Three wooden arms meet in this part to form a loose divider that stands on the floor of a round tray. People lift the divider out by it, with finger and thumb reaching down between the arms. The whole unit weighs about 250 g.

Measured from the tray's axis, the arms point out at 120° to each other. Each is acacia, 12 mm thick and 43 mm high, and its flat inner end stands 12 mm from the axis. The arms are square-edged out to 19 mm; beyond that their long edges are rounded, and the rounding should not leave a gap at the joint. Top and bottom should be level with the arms.

The joints must stay tight when the arms are knocked sideways. The tray holds dry food and is wiped damp. We need 20,000 a year.

Finger and thumb need something round to pinch, and the arms need housing on both flanks. A 40 mm acacia cylinder, 43 mm high, does both. It is turned and parted off a rod, then indexed in soft jaws for three slots. It is varnished only after the arms are glued in, because glue needs bare wood in the slots.

Each slot is 12.2 mm wide, which leaves 0.2 mm for gap-filling glue, and has a flat floor 12 mm from the axis. Glue then holds the arm's end and both flanks, so a sideways knock is taken by the slot's walls and not by a butt joint. Between the inner corners of neighbouring slots, nearly 15 mm of solid wood is left.

The slots run the full height, so their corners come out square and the arm needs no fitting. Their flanks reach the hub's surface 19 mm from the axis, just where the arms' rounding begins.

The model, in CadQuery:

```python
"""Divider hub."""

import cadquery as cq

GLUE_LINE = 0.2  # play in the width of the slots, closed by a waterproof, gap-filling glue
RIM_H = 55
FLOOR_T = 12
DIVIDER_H = RIM_H - FLOOR_T
HUB_R, SLOT_R = 20, 12
ARM_COUNT = 3
ARM_T = 12
SLOT_W = ARM_T + GLUE_LINE

slots = (
    cq.Workplane("XY")
    .polarArray(SLOT_R + HUB_R / 2, 0, 360, ARM_COUNT)
    .rect(HUB_R, SLOT_W)
    .extrude(DIVIDER_H)
)

hub = cq.Workplane("XY").circle(HUB_R).extrude(DIVIDER_H).cut(slots)

result = hub
```
